We need the frame that joins a toy slurry tanker's tank to a toy tractor. Millimetres from the axle's centre, x rearward, z up; the wheels are 38.5 across.

The tank is a 46 ABS barrel, axis z 24.5, its R100 front dome at x -74.2, with an R5 knuckle. Its 1.5 belly wall has 2.85 holes at x -60, -35 and -10. Its axle bearer starts at x -4.5. A pump's saddle, x -90.5 to -77.5, rests on z 2.4 and straddles a 6 wide drawbar topping out at z 10.5.

The tractor's 3.2 pin, about 107 ahead of the axle, stands on a round plate, 8 across and 1.5 thick, 15 to 20 above the floor. Allow 20° of pitch each way from level. Unhitched, the toy stands by itself.

At the pin: 90 N forward, 15 N down. A child's lean brings 75 N up from the floor near the front. Quantity: 50,000 a year.

The 75 N from the floor decides the drawbar. The foot is 22 mm ahead of the tank joint, which makes 1,650 N·mm. A 2.2 mm floor alone would break, so two 1.8 mm beams rise from it to z 10.5. With the floor under them they are 10.3 mm deep and see about 26 MPa.

They run into a cradle shaped to the front dome, which gives a broad cement joint. ABS suits that, and moulding with a vertical pull leaves the beams open to the top. Three 2.6 mm pegs locate the belly.

The foot is fixed and ends at z -9. The toy parks 6 degrees nose down, and even the 15 mm plate lifts the foot about 2.5 mm clear. It widens from 2.4 mm to 3.8 mm at its root.

The eye is 2.6 mm thick with a 4 mm hole. A straight hole would let the pin lean only 15 degrees; rounding both mouths by 0.9 mm gives 23.

The model, in FreeCAD:

```python
"""Chassis."""

import FreeCAD as App
import Part
from FreeCAD import Vector
from math import asin, cos, pi, radians, sin, tan

DRAFT, LEAST_DRAFT, PLAY, EDGE_R = 1, 0.6, 0.1, 0.4
SLIP = 0.25  # clearance where one moulding drops into another
NOSE_DOWN = 6  # degrees, parked on its foot
TYRE_D = 38.5
WALL = 1.5
TANK_R, TANK_Z, TANK_FRONT, TANK_REAR, CROWN_R, KNUCKLE_R = 23, 24.5, -74.2, 36.3, 100, 5
BEARER_L = 9
DECK_LOW, DECK_TOP, RAIL_Y, RAIL_W = 0.2, 2.4, 6, 2.5
DRAWBAR = ((-69, RAIL_Y), (-75, 9.5), (-77, 9.5), (-80, 6.5))
NOSE_X, NOSE_L, NOSE_Y = -101.5, 3, 3
BEAM_T, BEAM_TOP, BEAM_KNEE = 1.8, 10.5, -91  # two beams carry the nose back to the tank
CRADLE_X, CRADLE_L, CRADLE_Y, CRADLE_TOP = -75.4, 8, 7, 13  # cemented to the front dome
HITCH_X, HITCH_Z, HITCH_T, HITCH_D = -106.6, 4.2, 2.6, 8
HITCH_HOLE, HITCH_FLARE = 4, 0.9
FOOT_X, FOOT_D = -97.5, 2.4
FOOT_ROOT_D = 3.8
FOOT_Z = -(TYRE_D / 2 + (FOOT_X - FOOT_D / 2 + EDGE_R) * sin(radians(NOSE_DOWN))) / cos(radians(NOSE_DOWN))
PEG_XS, PEG_D, PEG_L = (-60, -35, -10), 2.6, 3.6

UP = Vector(0, 0, 1)


def polygon(points):
    """Flat face with these corners."""
    return Part.Face(Part.makePolygon(points + points[:1]))


def inset(points, distance):
    """Counterclockwise outline with every side moved inwards, corners kept sharp."""
    moved = []
    for before, point, after in zip(points[-1:] + points[:-1], points, points[1:] + points[:1]):
        a, b = (point - before).normalize(), (after - point).normalize()
        moved.append(point + Vector(-a.y - b.y, a.x + b.x, 0) * (distance / (1 + a.dot(b))))
    return moved


def tapered(base, height, draft):
    """Block that narrows upwards from a counterclockwise outline."""
    top = [p + UP * height for p in inset(base, height * tan(radians(draft)))]
    sides = [polygon([base[i - 1], base[i], top[i], top[i - 1]]) for i in range(len(base))]
    return Part.makeSolid(Part.makeShell([polygon(base), polygon(top)] + sides))


def pocket(x0, x1, y, z, height, corner_r, draft):
    """Rectangular opening that widens upwards, with conical corners."""
    top_r = corner_r + height * tan(radians(draft))
    left, right, side = x0 + corner_r, x1 - corner_r, y - corner_r
    centres = [Vector(right, side, z), Vector(left, side, z), Vector(left, -side, z), Vector(right, -side, z)]
    ways = [Vector(1, 0, 0), Vector(0, 1, 0), Vector(-1, 0, 0), Vector(0, -1, 0)]
    corners = list(zip(centres, centres[1:] + centres[:1], ways, ways[1:] + ways[:1]))
    lift = UP * height
    faces = []
    for c, following, u, v in corners:
        faces.append(Part.makeLine(c + u * corner_r, c + u * top_r + lift).revolve(c, UP, 90))
        faces.append(polygon([
            c + v * corner_r,
            following + v * corner_r,
            following + v * top_r + lift,
            c + v * top_r + lift,
        ]))
    for r, shift in ((corner_r, Vector(0, 0, 0)), (top_r, lift)):
        edges = []
        for c, following, u, v in corners:
            c, following = c + shift, following + shift
            if r > 0:
                edges.append(Part.Arc(c + u * r, c + (u + v).normalize() * r, c + v * r).toShape())
            edges.append(Part.makeLine(c + v * r, following + v * r))
        faces.append(Part.Face(Part.Wire(edges)))
    return Part.makeSolid(Part.makeShell(faces))


def barrel():
    """The tank's cylinder with its two dished ends."""
    a = asin((TANK_R - KNUCKLE_R) / (CROWN_R - KNUCKLE_R))  # where crown meets knuckle
    mid_x, mid_y = CROWN_R * (1 - cos(a / 2)), CROWN_R * sin(a / 2)
    end_x, end_y = CROWN_R * (1 - cos(a)), CROWN_R * sin(a)
    shoulder = CROWN_R - (CROWN_R - KNUCKLE_R) * cos(a)
    b = (a + pi / 2) / 2  # halfway round the knuckle
    bend_x, bend_y = shoulder - KNUCKLE_R * cos(b), TANK_R - KNUCKLE_R * (1 - sin(b))
    half = [(0, 0), (mid_x, mid_y), (end_x, end_y), (bend_x, bend_y), (shoulder, TANK_R)]
    front = [Vector(TANK_FRONT + x, y, TANK_Z) for x, y in half]
    back = [Vector(TANK_REAR - x, y, TANK_Z) for x, y in reversed(half)]
    profile = Part.Wire([
        Part.Arc(*front[:3]).toShape(),
        Part.Arc(*front[2:]).toShape(),
        Part.makeLine(front[-1], back[0]),
        Part.Arc(*back[:3]).toShape(),
        Part.Arc(*back[2:]).toShape(),
        Part.makeLine(back[-1], front[0]),
    ])
    return Part.Face(profile).revolve(Vector(0, 0, TANK_Z), Vector(1, 0, 0), 360)


rear, eye_top = -BEARER_L / 2 - SLIP, HITCH_Z + HITCH_T
deck_t = DECK_TOP - DECK_LOW

# rails, outriggers and the drawbar's floor
side = [(rear, RAIL_Y), *DRAWBAR, (NOSE_X, NOSE_Y + 2 * PLAY)]
outline = side + [(x, -y) for x, y in reversed(side)]
floor = [Vector(x, y, DECK_LOW) for x, y in outline]
top = [p + UP * deck_t for p in inset(floor, deck_t * tan(radians(DRAFT)))]
chassis = Part.makeLoft([Part.makePolygon(points + points[:1]) for points in (floor, top)], True, True)
for x0, x1 in zip(PEG_XS, PEG_XS[1:]):
    chassis = chassis.cut(pocket(x0 + PEG_D, x1 - PEG_D, RAIL_Y - RAIL_W, DECK_LOW, deck_t, WALL, DRAFT))

# beams, closed at the nose
beam_end, inner_y = CRADLE_X + WALL + PLAY, NOSE_Y - BEAM_T
beams = tapered(
    [
        Vector(NOSE_X + PLAY, -NOSE_Y, DECK_TOP),
        Vector(beam_end, -NOSE_Y, DECK_TOP),
        Vector(beam_end, NOSE_Y, DECK_TOP),
        Vector(NOSE_X + PLAY, NOSE_Y, DECK_TOP),
    ],
    BEAM_TOP - DECK_TOP,
    LEAST_DRAFT,
)
beams = beams.cut(
    pocket(NOSE_X + NOSE_L, beam_end + WALL, inner_y, DECK_TOP, BEAM_TOP - DECK_TOP, 0, LEAST_DRAFT)
)
# they slope down to the eye
slope = polygon([
    Vector(NOSE_X, -NOSE_Y, eye_top),
    Vector(BEAM_KNEE, -NOSE_Y, BEAM_TOP),
    Vector(NOSE_X, -NOSE_Y, BEAM_TOP),
]).extrude(Vector(0, 2 * NOSE_Y, 0))
chassis = chassis.fuse(beams).cut(slope)

# cradle round the tank's front end
cradle_rear_y = CRADLE_Y - CRADLE_L / tan(radians(80))
cradle = tapered(
    [
        Vector(CRADLE_X, -CRADLE_Y, DECK_TOP),
        Vector(CRADLE_X + CRADLE_L, -cradle_rear_y, DECK_TOP),
        Vector(CRADLE_X + CRADLE_L, cradle_rear_y, DECK_TOP),
        Vector(CRADLE_X, CRADLE_Y, DECK_TOP),
    ],
    CRADLE_TOP - DECK_TOP,
    DRAFT,
)
chassis = chassis.fuse(cradle).cut(barrel())

# hitch eye, flared at both mouths
eye_base = Vector(HITCH_X, 0, HITCH_Z)
shank = Part.makeBox(
    NOSE_X + NOSE_L / 2 - HITCH_X,
    2 * (NOSE_Y - PLAY),
    HITCH_T,
    Vector(HITCH_X, -(NOSE_Y - PLAY), HITCH_Z),
)
eye = Part.makeCylinder(HITCH_D / 2, HITCH_T, eye_base).fuse(shank).removeSplitter()
eye = eye.makeFillet(EDGE_R, max(eye.Faces, key=lambda f: f.CenterOfMass.z).Edges)
eye = eye.cut(Part.makeCylinder(HITCH_HOLE / 2, HITCH_T, eye_base))
mouths = [
    e for e in eye.Edges
    if isinstance(e.Curve, Part.Circle) and abs(e.Curve.Radius - HITCH_HOLE / 2) < 1e-4
]
eye = eye.makeFillet(HITCH_FLARE, mouths)
chassis = chassis.fuse(eye)

for x in PEG_XS:
    chassis = chassis.fuse(Part.makeCone(PEG_D / 2, (PEG_D - PLAY) / 2, PEG_L, Vector(x, 0, DECK_LOW)))

# parking foot
foot = Part.makeCone(FOOT_D / 2, FOOT_ROOT_D / 2, DECK_LOW - FOOT_Z, Vector(FOOT_X, 0, FOOT_Z))
chassis = chassis.fuse(foot).removeSplitter()
foot_edges = [
    e for e in chassis.Edges
    if isinstance(e.Curve, Part.Circle)
    and abs(e.Curve.Center.x - FOOT_X) < 0.1
    and e.Curve.Center.z < DECK_LOW + 0.1
]
chassis = chassis.makeFillet(EDGE_R, foot_edges)

result = chassis
Part.show(result)
```
